Two independent contact sets need an insulating case inside a switch housing. Datum: centre of the case's back, y up, z to the front.

The back sits on housing pillars with 3.25 mm holes at (±13.5, ±14.3); M4 screws pass at (±31.3, 3.1). Plungers slide in y at x ±13.5, between z 1.7 and 8, 5.2 mm downwards. Each has a 5 mm stem and a 7 mm body whose top rests at y 9. A 4.2 mm spring under each needs a seat at y −17.5 and pushes with about 6 N.

Eight terminals lie on the front at z 10, screws at x ±5.5 and ±21.5, y ±14.3. Their 7.2 × 1.5 mm legs reach back to z 1.6, outer faces at y ±9. Round each M3.5 screw a 5 mm collar reaches back to z 8.6, and the screw's end to z 4.5. In line with the screw, a contact rivet's 3 mm tail stands 0.4 mm out of each leg's outer face at z 5.6. A 1.5 mm lid closes the front for good. 240 V, 4 kV impulse, up to +70 °C. 20,000 a year.

Everything is laid in from the front, so every cavity opens that way and the mould needs no slides. PA6-GF30 V0 gives flame resistance and stiff walls.

The case is 54 × 38 × 10 mm with a 1.5 mm floor. Each chamber ends at y ±9, where the plunger's wider body stops against the wall while its stem passes through a 5.4 mm channel. The channel's closed lower end is the spring seat.

A low rib inside each end wall forms a slot for a terminal's foot, so the contact force can't tilt the leg. Round holes take the terminal collars and screw ends. Two slots between the sets accept tongues from the lid and lengthen the surface path.

Four 3 mm pegs locate the case on the pillars, and ears take the M4 screws. Four 2.4 mm studs are hot-staked over the lid into 4.2 mm heads, which saves screws.

The part in FreeCAD (millimetres):

```python
"""Contact case."""

import math
import FreeCAD as App
import Part
from FreeCAD import Vector

SET_X = 13.5
CASE_W, CASE_L, CASE_H, CASE_WALL, SLIGHT = 54, 38, 10, 1.5, 0.6
EAR_X, EAR_Y, EAR_D, EAR_HOLE, PEG_D = 31.3, 3.1, 8, 4.5, 3
STUD_D = 2.4
STUD_HEAD_D = 4.2
STUD_HEAD_H = 1.3
STUD_SLOT = 3.1
STUDS = [(0, 5), (0, -5), (29.2, -12.7), (-29.2, -12.7)]
POLE_X = 8
POLE_Y = 14.3
CHAMBER_Y = 9
TERMINAL_T = 1.5
TERMINAL_W = 7.2
BEND_R = 1.2
TERMINAL_SCREW = 3.5
TERMINAL_PLAY = 0.1
TERMINAL_Z = CASE_H + TERMINAL_T  # face of the terminals, and of the lid between them
TONGUE_W = 1.2
STEM_W = 5
SLIDE_PLAY = 0.2
SEAT_Y = CASE_WALL - CASE_L / 2
SIDES = (1, -1)
LANES = [(s * SET_X + side * POLE_X, 0) for s in SIDES for side in SIDES]
Z = Vector(0, 0, 1)


def slope(height, draft):
    return abs(height) * math.tan(math.radians(draft))


def peg(points, d, root, tip, draft):
    """Drafted bosses or cored holes, d across at their root."""
    height = abs(tip - root)
    axis = Z if tip > root else -Z
    r = d / 2
    return [
        Part.makeCone(r, r - slope(height, draft), height, Vector(x, y, root), axis)
        for x, y in points
    ]


def drafted_box(points, w, l, root, tip, x_draft=SLIGHT, y_draft=SLIGHT):
    """Drafted boxes, w by l at their root."""
    height = abs(tip - root)
    dx, dy = slope(height, x_draft), slope(height, y_draft)
    wedge = Part.makeWedge(
        -w / 2, 0, -l / 2, dy - l / 2, dx - w / 2,
        w / 2, height, l / 2, l / 2 - dy, w / 2 - dx,
    )
    wedge.rotate(Vector(0, 0, 0), Vector(1, 0, 0), 90 if tip > root else -90)
    return [wedge.translated(Vector(x, y, root)) for x, y in points]


def drafted_corner(x, y, r, start, angle):
    """Sector of a drafted round, as high as the case."""
    cone = Part.makeCone(r, r - slope(CASE_H, SLIGHT), CASE_H, Vector(0, 0, 0), Z, angle)
    cone.rotate(Vector(0, 0, 0), Z, start)
    cone.translate(Vector(x, y, 0))
    return cone


def drafted_slot(y, length, d):
    """Drafted bar with round ends, along X."""
    x = (length - d) / 2
    bar = drafted_box([(0, y)], 2 * x, d, 0, CASE_H, x_draft=0)[0]
    ends = [drafted_corner(x, y, d / 2, -90, 180), drafted_corner(-x, y, d / 2, 90, 180)]
    return bar.multiFuse(ends).removeSplitter()


# the block, with an ear for each screw and a lug for each outer stud
corner_r = 1
corner_x, corner_y = CASE_W / 2 - corner_r, CASE_L / 2 - corner_r
block = drafted_box([(0, 0)], 2 * corner_x, CASE_L, 0, CASE_H, x_draft=0)[0]
block = block.multiFuse(
    drafted_box([(0, 0)], CASE_W, 2 * corner_y, 0, CASE_H, y_draft=0)
    + [
        drafted_corner(corner_x, corner_y, corner_r, 0, 90),
        drafted_corner(-corner_x, corner_y, corner_r, 90, 90),
        drafted_corner(-corner_x, -corner_y, corner_r, 180, 90),
        drafted_corner(corner_x, -corner_y, corner_r, 270, 90),
    ]
).removeSplitter()
ears = drafted_slot(EAR_Y, 2 * EAR_X + EAR_D, EAR_D)
lugs = drafted_slot(
    STUDS[-1][1], 2 * abs(STUDS[-1][0]) + STUD_SLOT - STUD_D + STUD_HEAD_D, STUD_HEAD_D
)
case = block.fuse(ears).fuse(lugs).removeSplitter()

# chambers, with room for the tips' riveted tails
depth = CASE_H - CASE_WALL
grow = 2 * slope(depth, SLIGHT)
chambers = drafted_box(
    [(s * SET_X, 0) for s in SIDES],
    2 * POLE_X + TERMINAL_W + TERMINAL_PLAY + grow,
    2 * CHAMBER_Y + grow,
    CASE_H,
    CASE_WALL,
)
# the plunger's channel, whose closed end seats the plunger spring
channels = drafted_box(
    [(s * SET_X, SEAT_Y - grow / 4 + CASE_L / 2) for s in SIDES],
    STEM_W + 2 * SLIDE_PLAY + grow,
    CASE_L,
    CASE_H,
    CASE_WALL,
)
tails = drafted_box(LANES, 3.6, 2 * CHAMBER_Y + 1.6, CASE_H, CASE_WALL)
case = case.cut(chambers).cut(channels).cut(tails)

# clears the inside of each terminal's bend
y = CHAMBER_Y + BEND_R
relief_w = TERMINAL_W + TERMINAL_PLAY
relief = Part.Face(
    Part.makePolygon(
        [
            Vector(-relief_w / 2, -y, CASE_H),
            Vector(-relief_w / 2, -CHAMBER_Y, CASE_H - BEND_R),
            Vector(-relief_w / 2, CHAMBER_Y, CASE_H - BEND_R),
            Vector(-relief_w / 2, y, CASE_H),
            Vector(-relief_w / 2, -y, CASE_H),
        ]
    )
).extrude(Vector(relief_w, 0, 0))
for x, _ in LANES:
    case = case.cut(relief.translated(Vector(x, 0, 0)))

# takes the collar and the screw's end
screws = [(x, side * POLE_Y) for x, _ in LANES for side in SIDES]
case = case.cut(peg(screws, TERMINAL_SCREW + TERMINAL_T + TERMINAL_PLAY, CASE_H, CASE_WALL, SLIGHT))

# each terminal's foot stands in the slot between a rib and the end wall
rib_y = CHAMBER_Y - TERMINAL_T - (TERMINAL_PLAY + 1.2) / 2
rib_w = TERMINAL_W + 0.6
ribs = [
    Part.makeBox(rib_w, 1.2, 1.8, Vector(x - rib_w / 2, side * rib_y - 1.2 / 2, CASE_WALL))
    for x, _ in LANES
    for side in SIDES
]
case = case.multiFuse(ribs)

# for the lid's tongues
slots = drafted_box(
    [(0, side * CASE_L / 2) for side in SIDES],
    TONGUE_W + 0.3,
    CASE_L - 2 * CHAMBER_Y - 0.6,
    CASE_H,
    CASE_H / 2,
)
case = case.cut(slots)

pegs = [(s * SET_X, side * POLE_Y) for s in SIDES for side in SIDES]
case = case.multiFuse(peg(pegs, PEG_D, 0, -3, 2))
case = case.cut(peg([(EAR_X, EAR_Y), (-EAR_X, EAR_Y)], EAR_HOLE + 0.2, CASE_H, 0, SLIGHT))
case = case.multiFuse(peg(STUDS, STUD_D, CASE_H, TERMINAL_Z, SLIGHT))

# the studs, hot-staked over the lid
head = Part.makeCylinder(STUD_HEAD_D / 2, STUD_HEAD_H)
rim = [e for e in head.Edges if e.CenterOfMass.z > STUD_HEAD_H - 0.01]
head = head.makeFillet(0.8, rim)
heads = [head.translated(Vector(x, y, TERMINAL_Z)) for x, y in STUDS]
case = case.multiFuse(heads).removeSplitter()

result = case
Part.show(result)
```
